A ball-shaped home robot on two tracks needs the underside of its body. Datum: floor point under the ball's centre, y to the back, z up, mm.
- Ball: radius 58, centre at z 52.
- The visor meets it at z = 52.8 + 0.372y, levelling at 59.3 behind. A lip of outer radius 56.54 hangs 1.8 below that seam.
- Tracks reach y ±39 and their fenders x ±31.7. The fenders arch over the wheels' axes (y ±20, z 19) at an outer radius of 22.8. Hair must stay out of the body.
- At (±14, ±36.4), 2 mm screws clamp it between the belly cover's seats (z 16.2) and the frame (z 18).
- The belly cover spans x ±19 and y ±41.2. Its back edge lies at z 14.2.
- Two weights of about 60 g sit on it, screwed from above at (±43.4, ±9, 36.4).
- A 28 mm speaker faces backward at z 43.
- Edges of 10 mm sills pass beneath.
- Tools take one side slide.
- 100,000 a year.

This is a visible shell that gets knocked, at a volume that pays for a mould, so I choose ABS with a 1.8 mm wall. The tool opens vertically. Above the equator the inside runs up almost straight, so that the core can leave. The one slide forms the speaker's 19 holes of 2.2 mm.

A 64 × 83 mm opening lets the tracks through. Beside it, walls about 1.5 mm thick close the wheel wells against hair. The skirts outside the tracks end 6 mm above the floor in the middle and curve up to 14.5 mm at 30 mm fore and aft, so they pass over a sill's edge while the tracks climb.

Four lugs, 1.8 mm thick, fill the gap between belly cover and frame, so the cover's screws hold both pieces. Four bosses with 1.6 mm pilot holes carry the weights. The rebate at the upper edge has a radius of 56.64 mm, which leaves the visor's lip 0.1 mm of play.

CAD program (CadQuery, mm):

```python
"""Lower shell."""

import math
import cadquery as cq

SIDES = (1, -1)
DRAFT = 0.55  # bosses and wheel-well walls
PILOT = 1.6
CLEAR = 2.3
BOSS = 4.0
GLUE_GAP = 0.06
BALL_R, BALL_Z, WALL = 58, 52, 1.8
ROOM_R = BALL_R - WALL
VISOR_ROOM = 56.6
LAP = 1.8
LAP_PLAY = 0.1
CHIN_SEAM_Z, CHIN_SEAM_ANGLE, BAND_LOW = 52.8, 20.4, 59.3  # the visor's lower edge: height at y = 0, slope, level at the back
BELLY_HALF = 19
BELLY_KNEE = 29
TAIL_Z = 14.2
ARCH_X, ARCH_Y, ARCH_R = 32, 41.5, 3
SKIRT_Z, SKIRT_R, SKIRT_HALF = 6, 57, 38  # the skirts' lower edge beside the tracks: height, radius, half length
WHEEL_Y = 20
WHEEL_Z = 19
FENDER_R, FENDER_T = 21.5, 1.3
STERN_Y = 36.4
KEEL_TOP = 18
SIDE_SEAT = 36.4
SIDE_SCREW_X = 43.4
SIDE_SCREW_Y = 9
BELLY_SCREW_X, SHELL_LUG = 14, (10, 17.2, 33.2)  # a lug's inner and outer x, and its tip's y
BELLY_SCREWS = [(s * BELLY_SCREW_X, t * STERN_Y) for s in SIDES for t in SIDES]
SPEAKER_Z = 43


def tan(degrees):
    return math.tan(math.radians(degrees))


def polar(r, degrees):
    return r * math.cos(math.radians(degrees)), r * math.sin(math.radians(degrees))


SIDE_SCREWS = [(s * SIDE_SCREW_X, t * SIDE_SCREW_Y) for s in SIDES for t in SIDES]
LUG_Z = KEEL_TOP - WALL


def brick(x0, x1, y0, y1, z0, z1):
    corner = (min(x0, x1), min(y0, y1), min(z0, z1))
    return cq.Workplane("XY", origin=corner).box(abs(x1 - x0), abs(y1 - y0), abs(z1 - z0), centered=False)


def ball(r):
    return cq.Workplane("XY").sphere(r).rotate((0, 0, 0), (0, 0, 1), 90).translate((0, 0, BALL_Z))


def bowl(r):
    """Half a ball that runs on upward as a drafted cone, so that a core can leave it."""
    lean, reach = 1, 30
    edge = polar(r, -lean)
    return (
        cq.Workplane("YZ", origin=(0, 0, BALL_Z))
        .moveTo(0, -r)
        .threePointArc(polar(r, -45), edge)
        .lineTo(edge[0] + reach * tan(lean), edge[1] + reach)
        .lineTo(0, edge[1] + reach)
        .close()
        .revolve(360, (0, 0, 0), (0, 1, 0))
    )


def chin_seam(y):
    return CHIN_SEAM_Z + y * tan(CHIN_SEAM_ANGLE)


def under_visor(lift=0):
    knee = (BAND_LOW - CHIN_SEAM_Z) / tan(CHIN_SEAM_ANGLE)
    top = BAND_LOW + lift
    return (
        cq.Workplane("YZ", origin=(-80, 0, 0))
        .polyline([(-90, -30), (90, -30), (90, top), (knee, top), (-90, chin_seam(-90) + lift)])
        .close()
        .extrude(160)
        .edges(cq.selectors.NearestToPointSelector((0, knee, top)))
        .fillet(25)
    )


def shell_lug(x, y, z0, z1, root=ARCH_Y + 0.1):
    inner, outer, tip = SHELL_LUG
    return brick(math.copysign(inner, x), math.copysign(outer, x), math.copysign(tip, y), math.copysign(root, y), z0, z1)


def under_skirts(lift=0):
    """Beside the tracks the ball is cut off in a shallow arc, which passes over a step's edge."""
    arc = cq.Workplane("YZ", origin=(-BALL_R, 0, SKIRT_Z + SKIRT_R)).circle(SKIRT_R - lift).extrude(2 * BALL_R)
    right, left = [brick(s * (ARCH_X - 2), s * (BALL_R - 2), -SKIRT_HALF, SKIRT_HALF, 0, 30) for s in SIDES]
    return right.union(left).cut(arc)


# walls of the wheel wells, and bosses
fender = FENDER_R + FENDER_T
well_side = (
    cq.Workplane("YZ", origin=(-50, 0, WHEEL_Z))
    .slot2D(2 * (WHEEL_Y + fender), 2 * fender)
    .extrude(100)
    .union(brick(-50, 50, -42, 42, 0, WHEEL_Z + 8))
)
inside = (
    cq.Workplane("XY")
    .pushPoints([(s * (ARCH_X + 0.6), 0) for s in SIDES])
    .rect(1.2, 98.8)
    .offset2D(0.6)
    .extrude(44, taper=DRAFT)
    .intersect(well_side)
)
for x, y in SIDE_SCREWS:
    tip, down = cq.Vector(x, y, SIDE_SEAT), cq.Vector(0, 0, -1)
    tip_r = (BOSS - 0.1) / 2
    inside = inside.union(cq.Solid.makeCone(tip_r, tip_r + 34 * tan(DRAFT), 34, tip, down))
    inside = inside.cut(cq.Solid.makeCylinder(PILOT / 2, 6.5, tip, down))
inside = inside.intersect(ball(ROOM_R + 0.6))

# Room for the visor's lip; above the equator it runs straight up, for the core
below_lap = under_visor(-LAP - 0.2)
rebate = (
    ball(VISOR_ROOM - GLUE_GAP + LAP_PLAY)
    .union(cq.Workplane("XY", origin=(0, 0, BALL_Z)).circle(VISOR_ROOM - LAP_PLAY).extrude(10))
    .cut(below_lap)
)

# clears the gate's stub on the visor's lip, at the front
gate_room = ball(VISOR_ROOM + 0.4).intersect(brick(-3, 3, -70, -40, 20, 50)).cut(below_lap)

arch = (
    cq.Workplane("XY", origin=(0, 0, 44))
    .rect(2 * (ARCH_X - ARCH_R), 2 * (ARCH_Y - ARCH_R))
    .offset2D(ARCH_R + 0.3)
    .extrude(-50, taper=DRAFT)
)

# The speaker's grille at the back
spots = [(0, 0)] + [polar(4.2 * ring, 60 * k / ring) for ring in (1, 2) for k in range(6 * ring)]
sound_holes = cq.Workplane("XZ", origin=(0, 50, SPEAKER_Z)).pushPoints(spots).circle(1.1).extrude(-12)

# The shell's back edge stands as high as the belly's
under_tail = brick(-BELLY_HALF, BELLY_HALF, BELLY_KNEE, 60, 0, TAIL_Z)

shell = (
    ball(BALL_R)
    .intersect(under_visor())
    .cut(bowl(ROOM_R).cut(under_skirts(WALL)))
    .cut(rebate)
    .cut(gate_room)
    .union(inside)
    .cut(under_skirts())
    .cut(arch)
    .cut(sound_holes)
    .cut(under_tail)
)

for x, y in BELLY_SCREWS:  # lugs, which the belly cover's screws clamp to the frame
    shell = (
        shell.union(shell_lug(x, y, TAIL_Z + 0.2, KEEL_TOP, 50).intersect(ball(ROOM_R + 0.6)))
        .cut(shell_lug(x, y, 0, LUG_Z))
        .cut(cq.Workplane("XY", origin=(x, y, LUG_Z)).circle(CLEAR / 2).extrude(WALL))
    )

result = shell
```
